- Foot of a free-standing rack that stores three bobbins beside a spinning wheel. Yarn is also drawn from it while plying.
- Datum: the floor and the rack's centre.
- Two wooden posts, each 22 mm wide by 18 mm deep with 4 mm corner radii, stand with their centres 68 mm left and right. Their lower ends are 15 mm above the floor.
- The bobbins lie between the posts, the lowest reaching down to 41 mm and the top one centred at 268 mm.
- Posts, rods and bobbins weigh 0.4 kg empty and 0.7 kg full. Each empty bobbin accounts for 0.07 kg of this.
- The rack must not tip when yarn is pulled from the top bobbin with 1.5 N, square to the row of posts.
- Floor space: 230 x 150 mm.
- 2,000 a year.

Tipping is the question, and the worst case is a rack with only the top bobbin left on it, nearly empty. I choose a beech board 205 x 140 mm and 20 mm thick, which weighs about 0.40 kg. With 0.4 kg on it the total is 7.9 N. Inside its rounded edge the flat underside reaches 66 mm from the middle, so it tips when the pull reaches 7.9 × 66 / 268 = 1.9 N. That is with all three bobbins in place; full bobbins raise it to about 2.7 N. With the two lower bobbins taken off, only 0.26 kg stands on the board and the total is 6.5 N, so it tips at 6.5 × 66 / 268 = 1.6 N. That is enough, though not by much. A board 125 mm wide would do for three bobbins, but with the top one alone it would weigh 6.1 N in all and tip at 6.1 × 58.5 / 268 = 1.3 N, about 0.2 N short of the 1.5 N. The wider board still suits the floor space.

The posts stand in housings 5 mm deep and 0.2 mm larger than their section. The housings stop the posts from twisting, so one screw in each is sufficient. The screws come from below through 5.2 mm holes, countersunk so that the heads stay off the floor. The housing corners have a 4 mm radius, which suits the posts and lets a router cut them.

Outline and housings are routed from planed board. The corners are rounded to 16 mm and the edges to 4 mm, and the board is lacquered.

The model, in OpenSCAD:

```openscad
// Rack base, about its middle plane: the floor is at z = -10.

$fn = 96;

LARGE_EDGE_R = 4;
DRY_GAP = 0.2;
RACK_L = 205;
RACK_W = 140; // wide enough to stand with the top bobbin alone
RACK_T = 20;
RACK_CORNER = 16;
POST_GAP = 114;
POST_W = 22;
POST_T = 18;
POST_IN = 5;
SIDES = [-1, 1];

POSTS = [for (s = SIDES) [s * (POST_GAP + POST_W) / 2, 0]];
SCREW_D = 5;
EDGE_STEP = 7.5; // degrees per facet of a rounded edge
eps = 0.01;

// A round post with both rims rounded over.
module rounded_corner(corner, thickness, edge) {
    x = corner - edge;
    z = thickness / 2 - edge;
    rotate_extrude()
        polygon(concat(
            [[0, -thickness / 2]],
            [for (a = [-90 : EDGE_STEP : 0]) [x + edge * cos(a), -z + edge * sin(a)]],
            [for (a = [0 : EDGE_STEP : 90]) [x + edge * cos(a), z + edge * sin(a)]],
            [[0, thickness / 2]]
        ));
}

// A flat piece about its middle plane, rounded over on both faces.
module board(length, width, corner, thickness, edge) {
    hull()
        for (x = SIDES, y = SIDES)
            translate([x * (length / 2 - corner), y * (width / 2 - corner), 0])
                rounded_corner(corner, thickness, edge);
}

module socket() {
    translate([0, 0, RACK_T / 2 - POST_IN])
        linear_extrude(height = POST_IN + eps)
            offset(r = LARGE_EDGE_R)
                offset(delta = -LARGE_EDGE_R)
                    square([POST_W + DRY_GAP, POST_T + DRY_GAP], center = true);
}

// A screw hole up from the floor, with a 90 degree countersink.
module csk_hole(d, csk_d, depth) {
    translate([0, 0, -RACK_T / 2 - eps]) {
        cylinder(h = depth + eps, d = d);
        cylinder(h = csk_d / 2 + eps, r1 = csk_d / 2 + eps, r2 = 0);
    }
}

difference() {
    board(RACK_L, RACK_W, RACK_CORNER, RACK_T, LARGE_EDGE_R);
    for (p = POSTS)
        translate([p[0], p[1], 0]) {
            socket();
            csk_hole(SCREW_D + 0.2, 2 * SCREW_D + 0.2, RACK_T - POST_IN + 1);
        }
}
```
